A steering nozzle swings inside a metal ring on two pivots, top and bottom, on each side of a model submarine. The pivot must be removable with a screwdriver from outside the hull.

- Datum: the ring's outer flat, 18 mm from the nozzle's axis; depth is measured inward.
- The ring is anodised aluminium, 3 mm thick there, and is threaded M3 right through.
- The nozzle's ear runs from 3.3 to 5.3 mm deep, with a 2.5 mm hole. The water passage begins at 5.4 mm.
- The nozzle turns 25 degrees each way and must stay free when the pivot is tight.
- The hull's edge lies 2 mm forward of the pivot's axis. The ring itself tilts 20 degrees each way, about a level axis across the boat.
- A knock puts 105 N across each pivot, through the ear.
- Chlorinated water.
- 240 a year.

Thread and bearing in one turned piece leave no separate pin to glue in. Stainless steel 316 suits the pool and the load. Wet, it would corrode the ring's aluminium thread and could seize there, so the screw's thread gets a drop of low-strength thread locker, which keeps the water out and still lets a screwdriver turn it. None may reach the pin.

The head, 4.5 mm across and 1.1 high, stops on the ring. Tightening it therefore can't squeeze the nozzle. A 1 mm slot takes the screwdriver. With the ring upright, the hull's edge overlaps the head by 0.25 mm, so the ring is first tilted to bring that pivot aft. Below lies the M3 thread, with a relief under the head so that it seats fully.

The plain pin is 2.3 mm across and 2.3 mm long. It crosses the 0.3 mm gap, fills the ear's 2 mm and stops 0.1 mm short of the water. The 105 N acts 1.65 mm from the first full thread, where the core is 2.39 mm: 173 N mm over 1.34 mm³ is 130 MPa, within the steel's yield. The pin is thinner than the thread's core, so it passes through the ring's thread.

CAD program (build123d, mm):

```python
"""Yaw screw. Its head stops on the ring, and a screwdriver reaches it from outside the hull.

z = 0 is the underside of the head, on the ring's outer flat; z points outward, so depths are negative.
"""

from build123d import *

GIMBAL_WALL = 3
YAW_HEAD, YAW_SLOT, YAW_THREAD, YAW_PIN = (4.5, 1.1), (1, 0.6), 3, (2.3, 2.3)  # M3; the plain pin at its tip runs in the nozzle's ear
HANG = (Align.CENTER, Align.CENTER, Align.MAX)


def turned(profile):
    """A piece revolved about z from (radius, z) points."""
    with BuildPart() as piece:
        with BuildSketch(Plane.XZ):
            Polygon(*profile, align=None)
        revolve(axis=Axis.Z)
    return piece.part


YAW_TIP, YAW_RELIEF = -GIMBAL_WALL - YAW_PIN[1], (YAW_PIN[0], 1.1, -1.1)  # relief: diameter, width, where it starts
YAW_PROFILE = [(0, YAW_TIP), (YAW_PIN[0] / 2 - 0.25, YAW_TIP), (YAW_PIN[0] / 2, YAW_TIP + 0.25), (YAW_PIN[0] / 2, -GIMBAL_WALL),
               (YAW_THREAD / 2, (YAW_THREAD - YAW_PIN[0]) / 2 - GIMBAL_WALL), (YAW_THREAD / 2, 0), (YAW_HEAD[0] / 2, 0), (YAW_HEAD[0] / 2, YAW_HEAD[1]), (0, YAW_HEAD[1])]


def grooved(profile, *grooves):
    with BuildPart() as piece:
        add(turned(profile))
        for d, width, start in grooves:
            add(turned([(d / 2, start), (20, start), (20, start + width), (d / 2, start + width)]), mode=Mode.SUBTRACT)
    return piece.part


with BuildPart() as screw:
    add(grooved(YAW_PROFILE, YAW_RELIEF))
    with Locations((0, 0, YAW_HEAD[1])):
        Box(2 * YAW_HEAD[0], *YAW_SLOT, align=HANG, mode=Mode.SUBTRACT)

result = screw.part
```
